- Steadies the free end of a ball screw inside the hollow rod that the screw drives.
- Rod: raw 65 mm bore. It slides past this part by up to 645 mm, at up to 0.8 m/s.
- Screw end: carries a 6005 ball bearing, 47 mm outside and 12 mm wide, and turns at up to 2400 rpm. This part holds the bearing's outer ring and must not turn with it.
- A 4 mm grease pipe, fixed to the rod, runs past this part inside the bore, its centre 30 mm from the axis.
- Air must pass freely from one side to the other.
- Load: under 100 N sideways, from the weight of the leaning screw.
- Warm-up of 50 K; grease present.
- The bearing is fitted from below, before the rod goes on.
- Needed: 72 a year.

With under 100 N to carry, the bush can be plastic, which slides in a raw steel bore and can hold the bearing by a snap. I turn it from acetal, 64.4 mm in diameter and 20 mm long. The 0.6 mm of play leaves room for the unfinished bore and for about 0.35 mm of growth over 50 K.

The bearing sits in a 47 mm seat between two 4 mm lips. The upper lip, 42 mm inside, is a firm stop. The lower one narrows only to 46.2 mm and has a cone below it, so the bearing snaps in from that side.

Six notches, 5 mm wide, are milled into the rim. One straddles the grease pipe, which keeps the bush from turning. The other five let air through. They leave 4 mm of wall round the bearing.

The part in CadQuery (millimetres):

```python
"""Tip bush. Steadies the screw's tip. It slides in the rod without turning, and the tip turns in its bearing."""

import cadquery as cq


def half_section(outside, inside):
    """The sketch that is revolved: outside and inside are (diameter, z), both from the bottom up."""
    return cq.Workplane("XZ").polyline([(d / 2, z) for d, z in [*outside, *reversed(inside)]]).close()


def shaft(d, low, high, edge=0.5):
    return [(d - 2 * edge, low), (d, low + edge), (d, high - edge), (d - 2 * edge, high)]


TIP_BEARING_D = 47
TIP_BEARING_W = 12
TIP_LIP = 4
ROD_BORE = 65
PIPE_R = 30
TIP_L = TIP_BEARING_W + 2 * TIP_LIP
TIP_BUSH = (shaft(ROD_BORE - 0.6, 0, TIP_L, 1),  # with room for the raw bore of the rod and for warming
            [(TIP_BEARING_D + 1, 0), (TIP_BEARING_D - 0.8, 2), (TIP_BEARING_D - 0.8, TIP_LIP), (TIP_BEARING_D, TIP_LIP), (TIP_BEARING_D, TIP_L - TIP_LIP),
             (TIP_BEARING_D - 5, TIP_L - TIP_LIP), (TIP_BEARING_D - 5, TIP_L)])  # the bearing snaps in from below
TIP_NOTCHES, TIP_NOTCH_W = range(30, 360, 60), 5  # one takes the grease pipe, air passes the others

notches = (
    cq.Workplane("XY")
    .polarArray(PIPE_R + TIP_NOTCH_W / 2, TIP_NOTCHES[0], 360, len(TIP_NOTCHES))
    .slot2D(2 * TIP_NOTCH_W, TIP_NOTCH_W)
    .extrude(TIP_L)
)

result = half_section(*TIP_BUSH).revolve(360, (0, 0), (0, 1)).cut(notches)
```
